Design the fork of a swivelling caster for an indoor passenger vehicle, 40 a year, with heights from the floor and distances from the vertical swivel axis. The wheel is 200 mm in diameter and 48 mm wide, its axle lies 55 mm behind the axis and 100 mm high, and its hub with two 16 mm collars makes a stack 54 mm long on an M8 bolt, which enters from below as one unit. On the axis a 20 mm steel stem rises into the swivel bearings, with a 20.05 mm seat that is pressed into the fork and a head 24 mm wide and 4 mm thick at its lower end, and the fork's top must lie at 224 mm. A door threshold strikes the wheel with 2.3 kN upward and 2.0 kN rearward, and the fork is in full view.

Two legs share the blow evenly and hold the bolt at both ends. At 40 a year, investment casting in A356, heat-treated to T6, gives the rounded, visible form near to size and leaves little to machine.

The legs are 9.5 mm thick and widen from 27 mm near the axle to about 40 mm under the crown, where bending is greatest. There the blow gives 2.0 x 92 + 2.3 x 56 = 313 N m, or about 70 MPa in each leg with its rounded edges, against some 165 MPa yield.

The cast gap is 53 mm, too narrow for the stack, and is milled to 54.3 mm only round the axle. Below these lands the opening flares by 2 mm a side, so the wheel finds its way in. The crown's underside is at 201 mm and clears the tyre by about 7 mm. A 20 mm bore takes the stem from below, its head against the crown, and an 8.2 mm hole takes the bolt. At the ends of the 20 mm bore the blow presses with up to 6 x 352,000 / (20 x 23²) = 200 MPa, so this seat is to be tested.

CAD program (FreeCAD, mm):

```python
"""Fork."""

import math
import FreeCAD as App
import Part
from FreeCAD import Vector

X, Y, Z = Vector(1, 0, 0), Vector(0, 1, 0), Vector(0, 0, 1)
SIDES = (1, -1)  # left, right
CASTER_D = 200
TRAIL = 55
FORK_GAP, FORK_LEG, FORK_CROWN, FORK_TOP = 53, 9.5, 201, 224
FORK_THROAT_R, AXLE_HOLE = 14.5, 8.2
FORK_LANDS, LAND_TOP, LAND_MOUTH = 54.3, CASTER_D / 2 + 9, 88  # milled faces that take the wheel's stack of 54, with a lead-in under them
FORK_SIDE = [(-73, 95, 12), (-51, 80, 12), (21, 180, 30), (18, 240), (-18, 240), (-19, 192, 30)]
STEM_D = 20


def rounded(spot, a, b, radius):
    """The corner between the directions a and b."""
    if radius <= 0:
        return (spot,)
    half = a.getAngle(b) / 2
    run = radius * math.tan(half)
    return spot - a * run, spot + (b - a).normalize() * (radius / math.cos(half) - radius), spot + b * run


def chain(found):
    """The lines and arcs through corners."""
    run = []
    for i, corner in enumerate(found):
        if len(corner) > 1:
            run.append(Part.Arc(*corner).toShape())
        run.append(Part.LineSegment(corner[-1], found[(i + 1) % len(found)][0]).toShape())
    return Part.Wire(run)


def both_u(half):
    """A profile and its mirror image about u = 0."""
    return half + [(-p[0], *p[1:]) for p in half[::-1] if p[0]]


def across(axis, at, u, v):
    """A point on the sketch plane across an axis: (y, z) for X, (x, z) for Y."""
    return Vector(at, u, v) if axis == X else Vector(u, at, v)


def tan(degrees):
    return math.tan(math.radians(degrees))


def pad(axis, profile, start, end):
    """Feature: a profile extruded along an axis."""
    spots = [across(axis, start, p[0], p[1]) for p in profile]
    found = []
    for i, spot in enumerate(spots):
        a = (spot - spots[i - 1]).normalize()
        b = (spots[(i + 1) % len(spots)] - spot).normalize()
        found.append(rounded(spot, a, b, profile[i][2] if len(profile[i]) > 2 else 0))
    return Part.Face(chain(found)).extrude(axis * (end - start))


def groove_section(y, grow):
    """The outline of a flank's groove at y, with its sides moved outward."""
    slope = (141 - 124) / 50
    shift = grow * math.hypot(1, slope)
    left, right = -60 - grow, -10 + grow
    points = [
        Vector(left, y, 141 + slope * grow - shift),
        Vector(right, y, 124 - slope * grow - shift),
        Vector(right, y, 125 - slope * grow + shift),
        Vector(left, y, 142 + slope * grow + shift),
    ]
    return Part.makePolygon(points + points[:1])


def fork_body():
    gap = FORK_GAP / 2
    body = pad(Y, FORK_SIDE, -40, 40)
    front = both_u([(gap + FORK_LEG, 70), (gap + FORK_LEG, 198, 30), (17, FORK_TOP, 10)])
    body = body.common(pad(X, front, -100, 50)).removeSplitter()

    # the rims of the flanks and the two ends of the top
    rims = [
        e for e in body.Edges
        if e.BoundBox.ZLength > 0.1
        or (e.CenterOfMass.z > FORK_TOP - 0.1 and e.BoundBox.XLength < 0.1)
    ]
    body = body.makeFillet(6, rims)

    body = body.cut(pad(X, both_u([(gap, 60), (gap, FORK_CROWN, FORK_THROAT_R)]), -100, 50))
    for side in SIDES:
        sections = [groove_section(side * (gap + FORK_LEG + rise), 0.5 + rise) for rise in (-0.5, 0.1)]
        body = body.cut(Part.makeLoft(sections, True, True))
    return body.removeSplitter()


part = fork_body()
lands = both_u([(FORK_LANDS / 2 + 4, LAND_MOUTH - 4 / tan(30)), (FORK_LANDS / 2, LAND_MOUTH), (FORK_LANDS / 2, LAND_TOP)])
part = part.cut(pad(X, lands, -100, 50))
part = part.cut(Part.makeCylinder(STEM_D / 2, 30, Vector(0, 0, FORK_TOP), -Z))
part = part.cut(Part.makeCylinder(AXLE_HOLE / 2, 100, Vector(-TRAIL, -50, CASTER_D / 2), Y))

result = part.removeSplitter()
Part.show(result)
```
